- Root of a robot's upper arm: it straddles the shoulder servo and carries the arm's tube.
- Datum: shoulder axis (x) and the arm's middle; z along the arm.
- Right: servo horn, face at x 48, boss 10 × 1.5, six M3 threads on an 18 circle.
- Left: flanged bearing 8 × 16 × 5, flange 18 × 1.1 and outside the leg, on a pin that stands on the cradle at x -45 and has its head at x -52.5.
- Servo and cradle fill a radius of 40 about the axis from x -45 to 45; from there to x 48 there is only the horn, of 26. Behind and below the axis, the cradle's ears and their bolts reach out past the legs, no nearer to it than 19.
- Tube: aluminium, 25 × 25 × 1.5, starts at z 58. Four ribs will brace it, out to x ±44.
- Balance springs: a pin on each side at z 33, pointing outward, held by an M4 screw in a clinch nut that stands 2 in from the leg; 122 N each.
- Load: 10.4 N m about the axis with the arm stretched. Motion 15° back to 80° forward.
- Wet greenhouse. 40 a year.

Every gram here is moved by the servo, and the tube is aluminium, so the yoke is folded from 3 mm 5052, which bends and welds well. A U that holds the arm on both sides keeps its tilting moment off the servo's own bearing. That bearing still carries the right leg: about 122 N of spring pull, less half the arm's weight, and any push along the axis. Hold this against the servo's radial and axial limits before the yoke is made.

- The legs' inner faces are at ±48. The right one lies on the horn; the left one leaves 3 to the cradle. Its bearing has 2.1 to the cradle and 0.4 to the pin's head, so it can float and nothing is forced along the axis.
- The web's underside is at z 55, well clear of the cradle's radius of 40.
- Legs widen from 28 at the axis to 40 at the web. Just above the horn's screws they are 30 wide, and even the whole 10.4 N m on one leg gives only 10,400 / (3 × 30² / 6) = 23 MPa.
- Welding tube and ribs pulls the legs. So the 10.1 centring hole and the 15.99 bearing seat are cut in line afterwards.
- The horn's boss centres the yoke, and its screws drive it.

CAD program (build123d, mm):

```python
"""Shoulder yoke."""

import math
from collections import namedtuple
from build123d import *

CLEAR = {2: 2.4, 2.5: 2.9, 3: 3.4, 4: 4.5, 5: 5.5, 6: 6.6, 8: 9}
CLINCH = {3: (4.2, 6.3, 1.5), 4: (5.4, 7.9, 2), 5: (6.4, 8.7, 2), 6: (8.7, 11, 4)}  # hole, body, height
SEAT = 0.01  # the interference of a bearing in its metal seat
Horn = namedtuple("Horn", "d h boss pcd screws thread")
big_horn = Horn(26, 3, 10, 18, 6, 3)
boss_play = 0.1
link_t = 3
link_r = 4
yoke_top, yoke_half, yoke_nose, yoke_in, yoke_pin = 58, 20, 14, 48, (0, 33)
big_idler = (8, 16, 5, 18, 1.1)
X = Vector(1, 0, 0)
Z = Vector(0, 0, 1)
CUT = Mode.SUBTRACT


def polar(r, angle):
    return r * math.cos(math.radians(angle)), r * math.sin(math.radians(angle))


def bolt_circle(d, count=4, start=45):
    return [polar(d / 2, start + 360 * k / count) for k in range(count)]


def horn_circle(horn, turn=0):
    """A horn's screws, with its index mark toward that angle."""
    return bolt_circle(horn.pcd, horn.screws, turn + 180 / horn.screws)


def at_x(x):
    return Plane.YZ.offset(x)


def at_z(z):
    return Plane.XY.offset(z)


class Outline(BaseSketchObject):
    """A polygon; a third number rounds that corner."""

    def __init__(self, *corners, mode=Mode.ADD):
        face = Face(Wire.make_polygon([c[:2] for c in corners]))
        for u, v, r in (c for c in corners if len(c) > 2):
            face = face.fillet_2d(r, [face.vertices().sort_by_distance((u, v, 0))[0]])
        super().__init__(face, mode=mode)


def panel(u0, u1, v0, v1, r=0, mode=Mode.ADD):
    Outline(*[(u, v, r) if r else (u, v) for u, v in ((u0, v0), (u1, v0), (u1, v1), (u0, v1))], mode=mode)


def holes(d, spots, mode=CUT):
    with Locations(*spots):
        Circle(d / 2, mode=mode)


def horn_holes(horn, turn=0, mode=CUT, pilot=None):
    holes(pilot or horn.boss + boss_play, [(0, 0)], mode)
    holes(CLEAR[horn.thread], horn_circle(horn, turn), mode)


def bend(start, end, a, b, t, r=None):
    """A square bend along the outer corner from start to end, between flats that leave it toward a and b."""
    r = r or t
    with BuildSketch(Plane(origin=Vector(start) + (a + b) * (r + t), x_dir=-a, z_dir=a.cross(b))) as section:
        Circle(r + t)
        Circle(r, mode=CUT)
        Rectangle(r + t, r + t, align=Align.MIN, mode=Mode.INTERSECT)
    run = Vector(end) - Vector(start)
    extrude(section.sketch, amount=run.length, dir=run.normalized())


def fork(left, right, base, nose, half, t, r, horn, bore, pilot=None, pin_hole=None):
    """A U that is screwed to a servo's horn at +x and takes the idler bearing at -x; left and right are its inner faces."""
    turn = base - t - r
    with BuildSketch(at_z(base)) as web:
        panel(r - left, right - r, -half, half)
    extrude(web.sketch, amount=-t)
    for side, inside in ((-1, left), (1, right)):
        bend((side * (inside + t), -half, base), (side * (inside + t), half, base), X * -side, -Z, t, r)
        with BuildSketch(at_x(side * inside)) as leg:
            with BuildLine():
                Polyline((nose, 0), (half, turn), (-half, turn), (-nose, 0))
                ThreePointArc((-nose, 0), (0, -nose), (nose, 0))
            make_face()
            if side > 0:
                horn_holes(horn, 90, pilot=pilot)
            else:
                holes(bore - SEAT, [(0, 0)])
            if pin_hole:
                holes(*pin_hole)
        extrude(leg.sketch, amount=t, dir=X * side)


with BuildPart() as yoke:
    fork(yoke_in, yoke_in, yoke_top, yoke_nose, yoke_half, link_t, link_r, big_horn, big_idler[1], pin_hole=(CLINCH[4][0], [yoke_pin]))

result = yoke.part
```
